When the load swings on its sling, the cargo hook is pulled fore and aft with up to 650 N. The load beam above the hook ends in thin upright panels, which would bend. Design the piece that takes this pull to the bay's two side sheets.

The datum is the centre of the beam's underside. The beam is 84 mm wide and runs fore and aft. The hook's four M6 screws pass up into it at ±30 mm across and ±46 mm along. The hook's flange, 76 x 110 mm, clamps from below. The side sheets stand upright with their inner faces 190 mm to either side. Each takes 4.8 mm rivets at ±20 and ±60 mm along, 15 mm above the datum.

The hook's weight and load go straight into the beam. Keep the piece light. Outdoor use; 80 needed each year.

A pull in the plane of the floor calls for a shear plate, not a beam. One 2 mm sheet of 5052 lies between beam and hook, where the hook's own screws clamp it. It spans the 380 mm between the side sheets.

Both ends fold up into lips 27 mm high, which lie against the sides and take four rivets each. Shared over eight rivets, 650 N is 81 N apiece. The plate is 160 mm wide, enough for the outer rivets at ±60 mm with 20 mm to the edge.

Eight windows of 54 mm take out about 100 g. Beside a pair of them 52 mm of width is left, so half the pull gives 325 / 104 = 3 MPa in shear.

It is laser-cut and bent twice on the brake, with no tool of its own.

The part in CadQuery (millimetres):

```python
"""Bay floor. A shear plate: it leads the sling's fore-and-aft pull from the load beam into the bay's sides.

z counts from the ground; the datum, the centre of the beam's underside, is at (0, 0, BAY_Z). y runs fore and aft.
"""

import cadquery as cq

HALF_W = 232
RAIL_W = 40
RAIL_IN = HALF_W - RAIL_W
BAY_Z = 552
SHEET = 2
BEND_R = 2
FLOOR_W, FLOOR_Z, FLOOR_LIP, FLOOR_WINDOW = 160, BAY_Z - SHEET, 27, 54
FLOOR_RIVETS = [(y, BAY_Z + 15) for y in (-60, -20, 20, 60)]
FLOOR_WINDOWS = [(x, y) for x in (-145, -80, 80, 145) for y in (-36, 36)]
HOOK_SCREWS = [(x, y) for x in (-30, 30) for y in (-46, 46)]
CLEAR = {3: 3.4, 4: 4.5, 5: 5.5, 6: 6.6}
RIVET_HOLE = 4.9


def bent_block(width, bottom, height, radius):
    """A block across the floor's full depth, its two lower long edges rounded."""
    return (
        cq.Workplane("XY", origin=(0, 0, bottom))
        .box(width, FLOOR_W, height, centered=(True, True, False))
        .edges("|Y and <Z")
        .fillet(radius)
    )


edge = RAIL_IN - SHEET
floor = bent_block(2 * edge, FLOOR_Z, FLOOR_LIP, BEND_R + SHEET).cut(
    bent_block(2 * (edge - SHEET), BAY_Z, FLOOR_LIP - SHEET, BEND_R)
)

floor_plane = cq.Workplane("XY", origin=(0, 0, FLOOR_Z))
screw_holes = floor_plane.pushPoints(HOOK_SCREWS).circle(CLEAR[6] / 2).extrude(SHEET)
windows = floor_plane.pushPoints(FLOOR_WINDOWS).circle(FLOOR_WINDOW / 2).extrude(SHEET)
rivet_holes = cq.Workplane("YZ").pushPoints(FLOOR_RIVETS).circle(RIVET_HOLE / 2).extrude(edge, both=True)

result = floor.cut(screw_holes).cut(windows).cut(rivet_holes)
```
